- Job: holds a door drive's worm gear in oil, and carries motor and clutch. 1,500 a year.
- Datum: output axis z; the worm's axis runs along x at y = 40, z = 0.
- Wheel: 65.2 mm across, z = -18.5 to 7.5, fitted from below. Worm: 22.3 mm across; its end screw reaches x = -21.
- Upper bearing 40 x 12, top at z = 20.5. Shaft seal 28 x 6, top at z = 28.5.
- Cover: 95 across, face at z = -25, spigot 72 x 7.5, M5 screws reaching 16.5 deep on an 82 circle at -35°, -145°, 22° and 158°.
- Motor: face at x = 50, pilot 50 x 5, four M5 reaching 7.2 deep on a 65 circle, the first 15° from +y toward +z.
- Clutch body: 95 across, on z = 19.5, centred by a 50 bore 3.3 deep, above which a 44 bore clears the seal's nose up to z = 28.7; four M3 on a 35.5 circle at 45°, reaching 4.8 deep from z = 28.5.
- Upper bearing load: up to 1.5 kN. Oil is filled in after assembly; no leaks.

Two crossing axes, an oil chamber and four machined interfaces suit one casting. At 1,500 a year a gravity die in A356 pays, with 2° of draft on the drum, 1.2° in the worm's tunnel and 1 mm of stock where faces are cut.

One core forms the wheel's chamber and draws downward. A slide forms the worm's tunnel and draws toward the motor. The chamber clears the wheel by about 1.5 mm. The tunnel's bore starts at 27 mm round the 22.3 mm worm, and its closed end leaves 7 mm of metal under the seat of an M10 x 1 filling plug.

The bearing seat is bored 0.02 under 40 mm to grip the outer ring; 1.5 kN over the 40 x 10.7 mm above its lead-in is only 3.5 MPa. The cover's threads start behind 6.5 mm of clearance bore, so its screws have more length to stretch and keep their preload.

One motor thread points at the wheel's chamber. It is drilled 10.5 mm deep, where the other three go 15, to keep a sound wall against the oil.

CAD program (FreeCAD, mm):

```python
"""Gear housing."""

import math
import FreeCAD as App
import Part
from FreeCAD import Vector

CENTRES = 40
EDGE = 0.5
LEAD_IN = 0.8
PITCH = {3: 0.5, 4: 0.7, 5: 0.8, 6: 1, 10: 1, 16: 1.5}
CLEAR = {3: 3.4, 4: 4.5, 5: 5.5}
N7 = 0.02
B6203 = (17, 40, 12)
OUTPUT_SEAL = (17, 28, 6)
SHIM = (17, 24, 1)
WHEEL_W = 15
HOUSING_LOW, HOUSING_TOP, CAST_DRAFT, CAST_STOCK, CAST_FILLET = -25, 19.5, 2, 1, 2
DRUM_D, BOSS_D, BOLT_CIRCLE, SEAM_H, SEAM_W = 83, 13.5, 82, 0.3, 1
COVER_TAP = (5, 18, 20.5)
COVER_TAP_RELIEF = 6.5
BOLT_ANGLES = (-35, -145, 22, 158)
BOLTS = [(BOLT_CIRCLE / 2 * math.cos(math.radians(a)), BOLT_CIRCLE / 2 * math.sin(math.radians(a))) for a in BOLT_ANGLES]
TUNNEL_D, TUNNEL_END, TUNNEL_ROUND = 38.5, -34, 3
FACE_D, FACE_BACK, FACE_X, RELIEF_D = 82, 40, 50, 97
CAVITY_D, CAVITY_TOP, SEAT_BOSS_D, SEAT_BOSS_Z = 70.5, 15, 49, 9
TUNNEL_BORE, TUNNEL_WALL = 27, 8
REGISTER_D, REGISTER_L, SPIGOT_D, SPIGOT_H, NOSE_D, LIP_D, LIP_H = 72, 7.5, 50, 3, 43, 25.5, 2
SEAT_D, SPIGOT_PLAY = B6203[1] - N7, 0.15
SEAT_TOP = WHEEL_W / 2 + SHIM[2] + B6203[2]
NOSE_TOP = SEAT_TOP + LIP_H + OUTPUT_SEAL[2]
FIELD_CIRCLE, FIELD_ANGLES, FIELD_TAP = 35.5, (45, 135, 225, 315), (3, 5.6, 6.4)  # blind, in the seal's nose
PILOT_D, PILOT_L, FACE_CIRCLE, FACE_START = 50, 5, 65, 15  # the sizes of an IEC 56 B14 face, spigot 50 and 4 x M5 on 65, with the threads in the gearbox
FACE_TAP, FACE_THROUGH = (5, 8.5, 10.5), (5, 14, 15)
FACE_ANGLES = [FACE_START + 90 * k for k in range(4)]
FACE_BLIND = FACE_ANGLES[2]
PLUG_THREAD, PLUG_SEAT_D, PLUG_SEAT_X = 10, 16, TUNNEL_END + 1  # DIN 908 M10 x 1, for 60 ml of CLP PG 460
FRONT_X = FACE_X - PILOT_L


def polar(diameter, angle):
    return (diameter / 2 * math.cos(math.radians(angle)), diameter / 2 * math.sin(math.radians(angle)))


def ring_of(diameter, angles):
    return [polar(diameter, a) for a in angles]


def corners(contour):
    """A turned contour as (radius, z) points, with its chamfers worked out."""
    pts = [(p[0] / 2, p[1]) for p in contour]
    pts = [pts[0], *pts, pts[-1]]
    out = []
    for before, here, after, corner in zip(pts, pts[1:], pts[2:], contour):
        if len(corner) == 2:
            out.append(here)
            continue
        for other in (before, after):
            share = corner[2] / math.hypot(other[0] - here[0], other[1] - here[1])
            out.append((here[0] + (other[0] - here[0]) * share, here[1] + (other[1] - here[1]) * share))
    return out


def section(points):
    """A face beside the z axis from (radius, z) points. A third number rounds the corner."""
    pts = [Vector(p[0], 0, p[1]) for p in points]
    pieces = []
    for i, point in enumerate(points):
        here = pts[i]
        if len(point) == 2:
            pieces.append((here,))
            continue
        back = (pts[i - 1] - here).normalize()
        on = (pts[(i + 1) % len(pts)] - here).normalize()
        half, radius = back.getAngle(on) / 2, point[2]
        length = radius / math.tan(half)
        middle = here + (back + on).normalize() * (radius / math.sin(half) - radius)
        pieces.append((here + back * length, middle, here + on * length))
    edges = []
    for i, piece in enumerate(pieces):
        edges.append(Part.LineSegment(pieces[i - 1][-1], piece[0]).toShape())
        if len(piece) == 3:
            edges.append(Part.Arc(*piece).toShape())
    return Part.Face(Part.Wire(edges))


def turned(points):
    return section(points).revolve(Vector(0, 0, 0), Vector(0, 0, 1), 360)


def tapped(thread, depth, deep):
    """A tapped hole from z = 0 down, with the drill's point."""
    core = (thread - PITCH[thread]) / 2
    return turned([(0, 0), (thread / 2, 0), (thread / 2, -depth), (core, -depth), (core, -deep), (0, -deep - core * math.tan(math.radians(20)))])


def drilled(diameter, depth, point=118):
    return turned([(0, 0), (diameter / 2, 0), (diameter / 2, -depth), (0, -depth - diameter / 2 / math.tan(math.radians(point / 2)))])


WORM_PLANE = App.Placement(Vector(0, CENTRES, 0), App.Rotation(Vector(0, 1, 0), Vector(0, 0, 1), Vector(1, 0, 0), "ZXY"))


def on_worm(shape, x=0, y=0, z=0):
    """The shape with its z axis laid along the worm."""
    return shape.transformed((WORM_PLANE * App.Placement(Vector(x, y, z), App.Rotation())).toMatrix())


def drum_outline(z):
    """The drum with its four screw bosses, drafted both ways from the seam that the die's parting leaves."""
    inset = abs(z) * math.tan(math.radians(CAST_DRAFT)) if z else -SEAM_H
    drum, boss, fillet = DRUM_D / 2 - inset, BOSS_D / 2 - inset, CAST_FILLET + inset
    reach, hollow_r = BOLT_CIRCLE / 2, drum + fillet
    swing = math.degrees(math.acos((hollow_r ** 2 + reach ** 2 - (boss + fillet) ** 2) / (2 * hollow_r * reach)))

    def at(radius, angle):
        return Vector(*polar(2 * radius, angle), z)

    edges = []
    angles = sorted(BOLT_ANGLES)
    for angle, following in zip(angles, angles[1:] + [angles[0] + 360]):
        centre = at(reach, angle)
        sides = []
        for side in (angle - swing, angle + swing):
            hollow, on_drum = at(hollow_r, side), at(drum, side)
            on_boss = centre + (hollow - centre) * (boss / (boss + fillet))
            middle = hollow + ((on_drum + on_boss) * 0.5 - hollow).normalize() * fillet
            sides.append((on_drum, middle, on_boss))
        first, second = sides
        edges.append(Part.Arc(*first).toShape())
        edges.append(Part.Arc(first[2], at(reach + boss, angle), second[2]).toShape())
        edges.append(Part.Arc(second[2], second[1], second[0]).toShape())
        edges.append(Part.Arc(second[0], at(drum, (angle + following) / 2), at(drum, following - swing)).toShape())
    return Part.Wire(edges)


def housing_core():
    """The wheel's chamber and the cored bearing seat, drawn downward."""
    slope, low = math.tan(math.radians(CAST_DRAFT)), HOUSING_LOW - CAST_STOCK
    seat, lip = B6203[1] / 2 - CAST_STOCK, LIP_D / 2 - CAST_STOCK
    wall = CAVITY_D / 2 - (CAVITY_TOP - low) * slope
    return turned([(0, low), (CAVITY_D / 2, low), (wall, CAVITY_TOP, CAST_FILLET), (SEAT_BOSS_D / 2, CAVITY_TOP, CAST_FILLET),
                   (SEAT_BOSS_D / 2 - 6 * slope, SEAT_BOSS_Z), (seat, SEAT_BOSS_Z), (seat - 10 * slope, SEAT_TOP - CAST_STOCK),
                   (lip, SEAT_TOP - CAST_STOCK), (lip - 3 * slope, SEAT_TOP + LIP_H), (0, SEAT_TOP + LIP_H)])


def housing_slide():
    """The worm's tunnel and the cored motor register, drawn toward the motor."""
    start, step, end = TUNNEL_END + TUNNEL_WALL, FRONT_X + CAST_STOCK, FACE_X + CAST_STOCK
    return on_worm(turned([(0, start), (TUNNEL_BORE / 2, start, CAST_FILLET), (TUNNEL_BORE / 2 + (step - start) * math.tan(math.radians(1.2)), step),
                           (PILOT_D / 2 - CAST_STOCK - 0.3, step), (PILOT_D / 2 - CAST_STOCK, end), (0, end)]))


def housing_skin():
    """The casting's outside, with stock on the faces that are machined."""
    slope, low, top = math.tan(math.radians(CAST_DRAFT)), HOUSING_LOW - CAST_STOCK, HOUSING_TOP + CAST_STOCK
    # Worm tunnel and motor flange
    casting = on_worm(turned([(0, TUNNEL_END - 0.5), (TUNNEL_D / 2, TUNNEL_END + 0.5, TUNNEL_ROUND), (TUNNEL_D / 2, FACE_BACK - 1.2, TUNNEL_ROUND),
                              (FACE_D / 2, FACE_BACK, 1), (FACE_D / 2, FACE_X + CAST_STOCK), (0, FACE_X + CAST_STOCK)]))
    drum = Part.makeLoft([drum_outline(z) for z in (low, -SEAM_W / 2, 0, SEAM_W / 2, top)], True, True)
    casting = casting.fuse(drum).removeSplitter()
    # Room for the clutch above and the cover below
    relief = RELIEF_D / 2 - 1.5 * CAST_STOCK
    for z, way in ((top, 1), (low, -1)):
        casting = casting.cut(turned([(0, z), (relief, z), (relief + 25 * slope, z + 25 * way), (0, z + 25 * way)]))
    # Spigot and seal nose
    spigot, nose, lip = SPIGOT_D / 2 + CAST_STOCK, NOSE_D / 2 + CAST_STOCK, LIP_D / 2 - CAST_STOCK
    casting = casting.fuse(turned([(lip - 3 * slope, top), (spigot + 3 * slope, top), (spigot, top + SPIGOT_H), (nose + 7 * slope, top + SPIGOT_H),
                                   (nose, NOSE_TOP + CAST_STOCK), (lip + 1, NOSE_TOP + CAST_STOCK), (lip - 3 * slope, SEAT_TOP + LIP_H)]))
    return casting.removeSplitter()


far = 30
housing = housing_skin()
housing = housing.cut(housing_core()).cut(housing_slide())
# Top face, clutch spigot and seal nose
housing = housing.cut(turned([(0, NOSE_TOP + far), *corners([(0, NOSE_TOP), (NOSE_D, NOSE_TOP, EDGE), (NOSE_D, HOUSING_TOP + SPIGOT_H),
                                                             (SPIGOT_D - SPIGOT_PLAY, HOUSING_TOP + SPIGOT_H, EDGE), (SPIGOT_D - SPIGOT_PLAY, HOUSING_TOP),
                                                             (RELIEF_D, HOUSING_TOP), (RELIEF_D, NOSE_TOP + far)])]))
# Cover face and register, bearing seat, seal bore
housing = housing.cut(turned(corners([(0, HOUSING_LOW - far), (RELIEF_D, HOUSING_LOW - far), (RELIEF_D, HOUSING_LOW), (REGISTER_D, HOUSING_LOW, LEAD_IN),
                                      (REGISTER_D, HOUSING_LOW + REGISTER_L + 1), (0, HOUSING_LOW + REGISTER_L + 1)])))
housing = housing.cut(turned(corners([(0, SEAT_BOSS_Z), (SEAT_D + 2 * LEAD_IN, SEAT_BOSS_Z), (SEAT_D, SEAT_BOSS_Z + LEAD_IN), (SEAT_D, SEAT_TOP),
                                      (LIP_D, SEAT_TOP), (LIP_D, SEAT_TOP + LIP_H), (OUTPUT_SEAL[1], SEAT_TOP + LIP_H), (OUTPUT_SEAL[1], NOSE_TOP, LEAD_IN),
                                      (NOSE_D, NOSE_TOP), (NOSE_D, NOSE_TOP + 1), (0, NOSE_TOP + 1)])))
# Threads for the cover and the field housing
for x, y in BOLTS:
    upward = App.Placement(Vector(x, y, HOUSING_LOW), App.Rotation(Vector(1, 0, 0), 180)).toMatrix()
    housing = housing.cut(tapped(*COVER_TAP).transformed(upward))
    housing = housing.cut(drilled(CLEAR[5], COVER_TAP_RELIEF, 140).transformed(upward))
for x, y in ring_of(FIELD_CIRCLE, FIELD_ANGLES):
    housing = housing.cut(tapped(*FIELD_TAP).translated(Vector(x, y, NOSE_TOP)))
# Motor face, register and threads
housing = housing.cut(Part.makeBox(far, 200, 200, Vector(FACE_X, CENTRES - 100, -100)))
housing = housing.cut(on_worm(turned(corners([(0, FRONT_X - 0.3), (PILOT_D, FRONT_X - 0.3), (PILOT_D, FACE_X - LEAD_IN),
                                              (PILOT_D + 4 * LEAD_IN, FACE_X + LEAD_IN), (0, FACE_X + LEAD_IN)]))))
for angle in FACE_ANGLES:
    thread = tapped(*(FACE_TAP if angle == FACE_BLIND else FACE_THROUGH))
    housing = housing.cut(on_worm(thread, *polar(FACE_CIRCLE, angle), FACE_X))
# Filling hole
housing = housing.cut(Part.makeCylinder(PLUG_SEAT_D / 2, 3, Vector(PLUG_SEAT_X - 3, CENTRES, 0), Vector(1, 0, 0)))
housing = housing.cut(Part.makeCylinder(PLUG_THREAD / 2, TUNNEL_WALL + 1, Vector(PLUG_SEAT_X, CENTRES, 0), Vector(1, 0, 0)))

result = housing.removeSplitter()
Part.show(result)
```
